This head closes the rear of a pressure intensifier and distributes oil. Origin: on the horizontal axis, in the barrel's rear flange face. x runs rearward, y to the far side, z up; mm.

- Barrel: spigot 170 across, 47 long; six M16 screws at y ±134, z 0 and ±74.
- Piston: 140 across; at rest it bears on the head at x = 47, and oil must reach its back.
- Valve block: underside at z = 100; M12 screws at x 49 and 137, y ±80, and at x 125, y -137. Its ways (x, y, diameter): piston 83, -85, 25; supply 27, -104, 16; jack 45, -129, 5; accumulator 105, -40, 5; tank 10, -119, 5.
- Hoses from below: supply G3/4; jack G1/4 at x 155, y -135.
- A G1/4 hand valve on the -y side drains the accumulator way to the tank way.

Pressure is 140 bar, 200,000 pulses a year. Quantity: 60 a year.

The part is a cylinder end and a manifold in one, so it is a single block of C45, 300 x 200 x 195 mm with its boss, milled and drilled. The bore and a plain 100 mm boss on the back are turned.

The 170 mm bore has a lead-in cone for the barrel's seal. At x = 47 it narrows to 90 mm. The piston then rests on the step, and oil reaches its back through the middle. Oil pushes the head off with 14 MPa x 22,698 mm² = 318 kN, 53 kN a screw. Above the bore 15 mm of steel remain: 14 x 170 / (2 x 15) = 79 MPa.

The piston's oil comes down beside the chamber, and a plugged 28 mm cross drilling joins the two. The supply way runs straight through to its hose, 11 mm clear of the bore. The jack's way has to shift rearward, which a plugged drilling from the back does. Another joins the hand valve's cavity to the tank way. Each way has an O-ring recess in the top face.

The model, in build123d:

```python
"""Intensifier head."""

from functools import cache
from math import acos, ceil, sin, tan
from build123d import *

def pairs(u, v):
    """The four places at plus and minus u, v."""
    return [(a * u, b * v) for a in (-1, 1) for b in (-1, 1)]


def rect(us, vs, r=0):
    """Corners of a rectangle; a single number is a half width."""
    (u0, u1), (v0, v1) = (s if isinstance(s, (tuple, list)) else (-s, s) for s in (us, vs))
    return [(u0, v0, r), (u1, v0, r), (u1, v1, r), (u0, v1, r)]


def grid(us, vs):
    return [(u, v) for u in us for v in vs]


PIPE = {"G1/8": (9.73, 0.907, 8, 14), "G1/4": (13.16, 1.337, 12, 19), "G1/2": (20.96, 1.814, 14, 27), "G3/4": (26.44, 1.814, 16, 32),
        "G1": (33.25, 2.309, 18, 41), "G1 1/2": (47.8, 2.309, 22, 55), "G2": (59.61, 2.309, 24, 70)}  # ISO 228: diameter, pitch, stud, flats
CAVITY = {"G1/4": (11, 36, 6), "G3/4": (23, 58, 16), "G1": (29, 58, 20), "G1 1/2": (44, 78, 32)}  # for screw-in valves: the side room, its depth, the seat
FACE_RINGS = [(9, 2), (15, 2), (22, 3), (38, 3), (62, 3), (160, 3)]  # O-rings: bore, cord
BOOST_STROKE = 100
SUPPORT_T = 130
BLOCK_X = (SUPPORT_T, 368)
BLOCK_Y = 150
CHAMBER_D = 90
BOOST_PISTON = 70
BOOST_SPIGOT = 170
BOOST_PILOT_L = 8
BOOST_HEAD_X = (483, 653)
BOOST_SCREWS = grid((-134, 134), (-74, 0, 74))
BOOST_END = BLOCK_X[1] - BOOST_PILOT_L + BOOST_STROKE + BOOST_PISTON
BOOST_VALVE_Z = (100, 175)
BOOST_BOSS = (100, 25)
BOOST = dict(x=566, foot=BOOST_VALVE_Z[1], top=1060, d=127, bore=100, plate=(65, 70), screws=pairs(48, 58), m=12, screw=45, way=28, y=230, bottle=159, length=725, flange=92, strap=583, half=36, high=36, gauge=-185)
BOOST_NEEDLE = (22, 52)
SUPPLY_PORT = (-56, -104)
JACK_PORT = (72, -135)
FEED_Y = -85
BOOST_RISERS = {"boost": ((0, FEED_Y), 25), "supply": (SUPPLY_PORT, 16), "jack": ((-38, -129), 5), "dump": ((BOOST_NEEDLE[0], -40), 5), "tank": ((-73, -119), 5)}
BOOST_HEAD_PLUGS = [("+Y", BLOCK_Y, "G1", (0, 0), FEED_Y - 14, 28), ("+X", BOOST_HEAD_X[1] - BOOST["x"], "G1/4", (-132, -62), -44, 10),
                    ("+X", BOOST_HEAD_X[1] - BOOST["x"], "G1/4", (BOOST_RISERS["tank"][0][1], BOOST_NEEDLE[1]), BOOST_RISERS["tank"][0][0] - 3, 6)]
BOOST_VALVE_SCREWS = grid((-34, 54), (-80, 80)) + [(42, -137)]
C45 = "steel C45"
ADD = Mode.ADD
CUT = Mode.SUBTRACT
WAYS = {"+X": (1, 0, 0), "-X": (-1, 0, 0), "+Y": (0, 1, 0), "-Y": (0, -1, 0), "+Z": (0, 0, 1), "-Z": (0, 0, -1)}
CENTRE = [(0, 0)]


def square_to(axis, level):
    return {"X": Plane.YZ.offset(level), "Y": Plane.XZ.offset(-level), "Z": Plane.XY.offset(level)}[axis]


def outline(points):
    """A face through corners (u, v) or (u, v, radius)."""
    corners = []
    for before, here, after in zip([points[-1], *points], points, [*points[1:], points[0]]):
        p = Vector(*here[:2])
        if len(here) < 3 or not here[2]:
            corners.append([p])
            continue
        a, b = (Vector(*before[:2]) - p).normalized(), (Vector(*after[:2]) - p).normalized()
        half = acos(a.dot(b)) / 2
        reach = here[2] / tan(half)
        corners.append([p + a * reach, p + (a + b).normalized() * (here[2] / sin(half) - here[2]), p + b * reach])
    edges = []
    for here, after in zip(corners, [*corners[1:], corners[0]]):
        if len(here) == 3:
            edges.append(Edge.make_three_point_arc(*here))
        if (after[0] - here[-1]).length > 1e-6:
            edges.append(Edge.make_line(here[-1], after[0]))
    return Face(Wire(edges))


def prism(axis, shape, a, b, mode=ADD):
    """Sketches a face or its corners square to the axis, and extrudes it from a to b."""
    with BuildSketch(square_to(axis, min(a, b))) as sketch:
        add(shape if isinstance(shape, Face) else outline(shape))
    extrude(sketch.sketch, amount=abs(b - a), dir=WAYS["+" + axis], mode=mode)


def block(xs, ys, zs, mode=ADD, r=0):
    prism("Z", rect(xs, ys, r), *(zs if isinstance(zs, (tuple, list)) else (-zs, zs)), mode)


def boss(axis, d, a, b, places=CENTRE, mode=ADD):
    with BuildSketch(square_to(axis, min(a, b))) as sketch:
        with Locations(*places):
            Circle(d / 2)
    extrude(sketch.sketch, amount=abs(b - a), dir=WAYS["+" + axis], mode=mode)


def holes(axis, d, a, b, places=CENTRE):
    boss(axis, d, a, b, places, CUT)


def port_depth(thread):
    """The stud's length, and three pitches for the tap's lead and its chips."""
    _, pitch, stud, _ = PIPE[thread]
    return stud + ceil(6 * pitch) / 2


def port(axis, thread, face, end, places, d):
    """An ISO 228 port in the face, drilled on to the end."""
    holes(axis, PIPE[thread][0], face, face + port_depth(thread) * (1 if end > face else -1), places)
    holes(axis, d, face, end, places)


def cavity(axis, thread, face, end, places):
    """For a screw-in valve: a port, the room of its side way, and the seat of its nose, drilled on to the end."""
    room, depth, seat = CAVITY[thread]
    port(axis, thread, face, end, places, seat)
    holes(axis, room, face, face + depth * (1 if end > face else -1), places)


def plugged(drillings):
    for way, face, thread, at, end, d in drillings:
        port(way[1], thread, face, end, [at], d)


def ring_round(d):
    return next(ring for ring in FACE_RINGS if ring[0] > d)


def ring_seats(axis, face, inward, ways):
    """Recesses that squeeze an O-ring by a fifth, round ways (place, diameter) that cross a joint."""
    for at, d in ways:
        bore, cord = ring_round(d)
        holes(axis, bore + 2 * cord, face, face + inward * 0.8 * cord, [at])


def revolved(profile, axis="Z", mode=ADD):
    """Revolves corners (radius, level) or (radius, level, fillet) about the axis."""
    with BuildSketch(Plane.XZ if axis == "Z" else Plane.YX) as sketch:
        add(outline(profile))
    revolve(sketch.sketch, Axis.Z if axis == "Z" else Axis.X, mode=mode)


def lead_corners(bore, face, inward):
    """The cone of 20 degrees at a bore's mouth, which opens wider than a free seal."""
    r, wider, long = bore / 2, 1.5, 4
    return [(0, face), (r + wider, face), (r, face + inward * long), (0, face + inward * long)]


def bore_lead(axis, bore, face, inward):
    revolved(lead_corners(bore, face, inward), axis, CUT)


PIECES = {}


def listed(name, shape, **entry):
    PIECES[name] = entry
    shape.label = name
    return shape


def piece(**entry):
    """Lists what make_side_plate() builds as the piece "Side plate"."""
    def wrap(function):
        word = function.__name__.removeprefix("make_")
        folder = {} if "bought" in entry else {"folder": word}
        return cache(lambda: listed(word.replace("_", " ").capitalize(), function(), **folder, **entry))
    return wrap


def made(material, finish, **more):
    return piece(material=material, finish=finish, **more)


@made(C45, "#75828e paint")
def make_intensifier_head():
    """Origin: on the axis, 83 mm behind the barrel's flange face, so x is 83 less here than in the brief."""
    (x0, x1, floor), top = (x - BOOST["x"] for x in (*BOOST_HEAD_X, BOOST_END)), BOOST_VALVE_Z[0]
    with BuildPart() as p:
        block((x0, x1), BLOCK_Y, top, r=4)
        boss("X", BOOST_BOSS[0], x1, x1 + BOOST_BOSS[1])
        holes("X", BOOST_SPIGOT, x0, floor)
        bore_lead("X", BOOST_SPIGOT, x0, 1)
        holes("X", CHAMBER_D, floor, 20)
        holes("X", 16, x0, x0 + 31, BOOST_SCREWS)
        holes("Z", 12, top, top - 28, BOOST_VALVE_SCREWS)
        for name, end in (("boost", 0), ("jack", -62), ("dump", BOOST_NEEDLE[1]), ("tank", BOOST_NEEDLE[1])):
            holes("Z", BOOST_RISERS[name][1], top, end, [BOOST_RISERS[name][0]])
        cavity("Y", "G1/4", -BLOCK_Y, BOOST_RISERS["dump"][0][1] + 4, [BOOST_NEEDLE])  # from the accumulator to the tank
        port("Z", "G3/4", -top, top, [SUPPLY_PORT], BOOST_RISERS["supply"][1])
        port("Z", "G1/4", -top, -52, [JACK_PORT], 6)
        plugged(BOOST_HEAD_PLUGS)
        ring_seats("Z", top, -1, BOOST_RISERS.values())
    return p.part


result = make_intensifier_head()
```
